In a street sweeper, the roller brush and its motor swing together about a 30 mm shaft. This part is fixed to the shaft's right end and carries both. From the shaft's axis, the roller's axis lies 225 back and 5.5 up; its bearing housing has a 56 spigot and three M6 screws on a 74 circle. The motor's axis lies 2 forward and 88 up, with a 50 pilot and four M6 screws on an 80 circle. A toothed belt of fixed length runs 30 outside the part and pulls with up to 500 N; it is slipped on and tightened by shifting the motor. Two M6 posts of a belt guard stand at 70 back, 41 up, and 131 back, 7 up. Grit and wet; 200 a year.

With motor and roller on one plate, the belt's tension stays inside that plate and its length does not change as the roller rises. The plate is 6 mm S235, cut by laser. Its outline wraps three circles, of radius 26 at the shaft, 48 at the roller and 54 at the motor.

The belt pulls 33 from the plate's middle and bends it with 16.5 N m. Square to that pull, the plate is narrowest at the roller's housing, where about 41 of width remain beside the hole; that gives 67 MPa.

The motor's pilot and screw holes are slots along the line to the roller. They let it move 3 inward to slip the belt on and 2 outward to tighten it. The housing sits in a 56.2 hole, and its screws and the guard's posts have threads in the plate. The shaft's hole is 30.4, for welding.

CAD program (build123d, mm):

```python
"""Drive arm, drawn in its place in the sweeper: x to the right from the middle, y back from the nose, z up from the road.
The shaft's axis lies at y = 585, z = 135; the plate reaches from x = 314 to its outer face at 320."""

import math
from build123d import *

SIDES = (1, -1)
PX = (1, 0, 0)
PY = (0, 1, 0)
PZ = (0, 0, 1)
DOWN = (Align.CENTER, Align.CENTER, Align.MAX)
CUT = Mode.SUBTRACT
CLEAR = {3: 3.4, 4: 4.5, 5: 5.5, 6: 6.6, 8: 9, 10: 11, 12: 13}  # ISO 273 clearance holes
PLATE = 3


def sin(degrees):
    return math.sin(math.radians(degrees))


def cos(degrees):
    return math.cos(math.radians(degrees))


def spot(point, normal=PZ):
    """The place of a screw or a round part: its z points along normal, out of the work."""
    return Plane(point, x_dir=PX if abs(Vector(normal).X) < 1e-6 else Vector(PY).cross(Vector(normal)), z_dir=normal).location


def spots(normal, points):
    return [spot(point, normal) for point in points]


def ring(diameter, count, z=0, normal=PZ, start=0):
    """Places on a bolt circle about z."""
    return spots(normal, [(diameter / 2 * cos(start + 360 * k / count), diameter / 2 * sin(start + 360 * k / count), z) for k in range(count)])


def placed(frames, places):
    return [frame * place for frame in frames for place in places]


def deeper(places, depth):
    return [place * Pos(0, 0, -depth) for place in places]


def along(x):
    """Sketch plane (y, z) at x; it extrudes toward +x."""
    return Plane.YZ.offset(x)


def hull(*circles):
    """The face that wraps circles (u, v, r), listed anticlockwise."""
    touches = []
    for (u0, v0, r0), (u1, v1, r1) in zip(circles, circles[1:] + circles[:1]):
        angle = math.degrees(math.atan2(v1 - v0, u1 - u0) - math.acos((r0 - r1) / math.hypot(u1 - u0, v1 - v0)))
        touches.append((angle, (u0 + r0 * cos(angle), v0 + r0 * sin(angle)), (u1 + r1 * cos(angle), v1 + r1 * sin(angle))))
    edges = []
    for (u, v, r), (before, _, arrive), (after, leave, end) in zip(circles, touches[-1:] + touches, touches):
        middle = before + (after - before) % 360 / 2
        edges += [Edge.make_three_point_arc(arrive, (u + r * cos(middle), v + r * sin(middle)), leave), Edge.make_line(leave, end)]
    return Face(Wire(edges))


def drill(diameter, places, depth, ahead=0):
    with Locations(*deeper(places, -ahead)):
        Cylinder(diameter / 2, depth + ahead, align=DOWN, mode=CUT)


CRADLE = (585, 135)
ROLLER_Y = 810
ROLLER_R = 140
ROLLER_Z = ROLLER_R + 0.5
CRADLE_X = 314
CRADLE_T = 6
CRADLE_END = 48
SHAFT_D = 30
CRADLE_OUT = CRADLE_X + CRADLE_T
HOUSING_SPIGOT = 56
HOUSING_FLANGE = 11
BELT_PITCH = 5
BELT_TEETH = 160
SMALL_TEETH = 20
LARGE_TEETH = 100
BELT_RISE = 20
SMALL_R, LARGE_R = SMALL_TEETH * BELT_PITCH / math.tau, LARGE_TEETH * BELT_PITCH / math.tau
CENTRES = 240
for _ in range(8):  # the centre distance that the belt's length gives
    WRAP = math.asin((SMALL_R - LARGE_R) / CENTRES)
    CENTRES = (BELT_TEETH * BELT_PITCH - SMALL_R * (math.pi + 2 * WRAP) - LARGE_R * (math.pi - 2 * WRAP)) / (2 * math.cos(WRAP))
MOTOR_YZ = (ROLLER_Y - CENTRES * cos(BELT_RISE), ROLLER_Z + CENTRES * sin(BELT_RISE))
ROLLER_AT = [spot((0, ROLLER_Y, ROLLER_Z), (s, 0, 0)) for s in SIDES]
HOUSING_AT = [ROLLER_AT[0], ROLLER_AT[1] * Pos(0, 0, CRADLE_T)]  # this part uses only the first, at the right
GUARD_POSTS = spots(PX, [(CRADLE_OUT, y, z) for y, z in ((655, 176), (716, 142))])
DRIVE_AT = Plane((0, *MOTOR_YZ), x_dir=(0, cos(BELT_RISE), -sin(BELT_RISE)), z_dir=PX).location
ROLLER_MOTOR_AT = DRIVE_AT * Pos(0, 0, CRADLE_X)
ROLLER_MOTOR_HOLES = ring(80, 4, CRADLE_T, start=45)
HOUSING_HOLES = ring(74, 3, CRADLE_OUT + HOUSING_FLANGE + PLATE)
CRADLE_PINS = [spot((s * (CRADLE_OUT + 16), *CRADLE), (s, 0, 0)) for s in SIDES]


def housing_seat(at):
    drill(HOUSING_SPIGOT + 0.2, [at], 0, 400)
    drill(6, placed([at], HOUSING_HOLES), 30)


with BuildPart() as arm:
    extrude(along(CRADLE_X) * hull((*CRADLE, 26), (ROLLER_Y, ROLLER_Z, CRADLE_END), (*MOTOR_YZ, 54)), amount=CRADLE_T)
    drill(SHAFT_D + 0.4, CRADLE_PINS, 30)
    drill(6, GUARD_POSTS, CRADLE_T)
    housing_seat(HOUSING_AT[0])
    for place, d in [(ROLLER_MOTOR_AT, 51)] + [(ROLLER_MOTOR_AT * Pos(at.position.X, at.position.Y), CLEAR[6]) for at in ROLLER_MOTOR_HOLES]:
        extrude(Plane(place) * hull((-2, 0, d / 2), (3, 0, d / 2)), amount=CRADLE_T, mode=CUT)  # slots to tighten the belt

result = arm.part
```
